Inside the aircraft's nose, one upright part carries the forward sensors and the nose shell. Positions are (across, up) in mm from the nose's centre.

- **Frame:** four M4 spacers at (±112, ±24), screwed from the front.
- **Lidar, 650 g, in front:** M4 at (±38, ±24), cable at (0, 0).
- **Camera, 70 g, in front:** M4 at (±12, -70). Its cable passes near (0, -52) in a bush for a 16 mm hole.
- **Ground radar, 110 g, behind:** M4 at (±29, -82).
- **Shell:** M4 screws from the front at (±160, 24) and (±106, -72). Nobody can reach behind them.

The space inside the shell is bounded on each side by (183, 45), (176, 14), (163, -56), (123, -80), (107, -90) and (0, -90), and above by the avionics deck, whose underside is at 45. The sensors must keep their aim under rotor vibration. Build rate: 400 a year.

All the mounting faces are parallel, on the front or the back, so a flat sheet does the job and holds the sensors square to each other. At 400 a year it is laser-cut from 5052-H32, with no tool to pay for, and anodised.

It is 4 mm thick. That stiffens the span between the spacers, and it gives nearly six turns to the M4 threads for the shell, which are tapped into the sheet because no nut can be held behind them. Those four are drilled in a jig. All other screw holes are plain 4.5 mm clearance holes, cut with the outline.

The outline tapers downward with the shell and keeps inside it all round. At the centre a 26 mm hole passes the lidar's cable, and a 16 mm hole below takes the camera cable's bush.

Two windows of 40 x 84 mm, between the lidar and the outer screws, save about 70 g.

The model, in build123d:

```python
"""Sensor plate, drawn lying on its back face: x across and y up from the nose's centre, z forward."""

from build123d import *

CUT = Mode.SUBTRACT
Z = Vector(0, 0, 1)
BOTH = (1, -1)
PITCH = {3: 0.5, 4: 0.7, 5: 0.8, 6: 1, 8: 1.25, 10: 1.5}
CORE_DRILL = {3: 2.5, 4: 3.3, 5: 4.2, 6: 5, 8: 6.8, 10: 8.5}
CLEAR = {3: 3.4, 4: 4.5, 5: 5.5, 6: 6.6, 8: 9, 10: 10.5}


def corners(u, v):
    return [(a * u, b * v) for a in BOTH for b in BOTH]


def drilled(at, along, d, depth, **more):
    return {"at": Vector(at), "along": Vector(along).normalized(), "d": d, "depth": depth, **more}


def tapped(at, along, size, length):
    """A thread of that length, drilled three pitches deeper."""
    return drilled(at, along, CORE_DRILL[size], length + 3 * PITCH[size], tap=size, tap_depth=length)


BUSHED_HOLE = 16
SPACER_AT = corners(112, 24)
PLATE_T = 4
CAMERA_LEAD_Z = -52
MASK_SCREWS = [(s * x, z) for s in BOTH for x, z in ((160, 24), (106, -72))]
SENSOR_SCREWS = {"Lidar": corners(38, 24), "Camera": [(12, -70), (-12, -70)], "Ground radar": [(29, -82), (-29, -82)]}


def outline(points, plane=Plane.XY):
    """A sketch through (u, v) or (u, v, corner radius)."""
    with BuildSketch(plane) as sketch:
        Polygon(*(p[:2] for p in points), align=None)
        for u, v, radius in (p for p in points if len(p) == 3):
            fillet(sketch.vertices().sort_by_distance((u, v, 0))[0], radius)
    face = sketch.sketch.face()
    return face if face.normal_at().dot(plane.z_dir) > 0 else -face


def pad(w, h, radius, plane=Plane.XY, at=(0, 0)):
    return outline([(at[0] + a * w / 2, at[1] + b * h / 2, *([radius] if radius else [])) for a, b in ((1, 1), (-1, 1), (-1, -1), (1, -1))], plane)


def revolved(profile, plane=Plane.XY):
    """(radius, height) points turned about the plane's normal."""
    return plane * Solid.revolve(outline(profile, Plane.XZ), 360, Axis.Z)


def drill(holes):
    """Drilled, reamed and tapped holes; their depth is to the drill's point, a reamed one's to its shoulder."""
    tools = []
    for hole in holes:
        core, depth = hole["d"] / 2, hole["depth"] + 0.3 * hole["d"] * ("ream" in hole)
        wide, length = (hole["tap"] / 2, hole["tap_depth"]) if "tap" in hole else (hole.get("ream", hole["d"]) / 2, depth - 0.6 * core - 0.5)
        step = [(wide, length), (core, length)] if wide != core else []
        sink = hole.get("countersink", 0) / 2
        mouth = [(sink, -0.01), (wide, sink - wide)] if sink else [(wide, -0.01)]
        tools.append(revolved([(0, -0.01), *mouth, *step, (core, depth - 0.6 * core), (0, depth)], Plane(hole["at"], z_dir=hole["along"])))
    if tools:
        add(tools, mode=CUT)


def plate(points, thickness, holes=(), windows=()):
    """A flat piece: holes are (u, v, diameter), windows are sketches."""
    with BuildPart() as piece:
        extrude(points if isinstance(points, Face) else outline(points), thickness)
        for u, v, d in holes:
            with Locations((u, v)):
                Hole(d / 2)
        for window in windows:
            extrude(window, thickness, mode=CUT)
    return piece.part


SENSOR_PLATE_HOLES = [tapped((x, z, PLATE_T), -Z, 4, PLATE_T + 3) for x, z in MASK_SCREWS]


def sensor_plate_blank():
    half = [(44, -88, 3), (60, -84), (112, -80, 5), (166, 14, 5), (168, 43, 5)]
    holes = [(x, z, CLEAR[4]) for x, z in SPACER_AT + [p for points in SENSOR_SCREWS.values() for p in points]]
    return plate([*half, *((-p[0], *p[1:]) for p in reversed(half))], PLATE_T, [*holes, (0, 0, 26), (0, CAMERA_LEAD_Z, BUSHED_HOLE)], [pad(40, 84, 8, at=(s * 78, -10)) for s in BOTH])


with BuildPart() as sheet:
    add(sensor_plate_blank())
    drill(SENSOR_PLATE_HOLES)

result = sheet.part
```
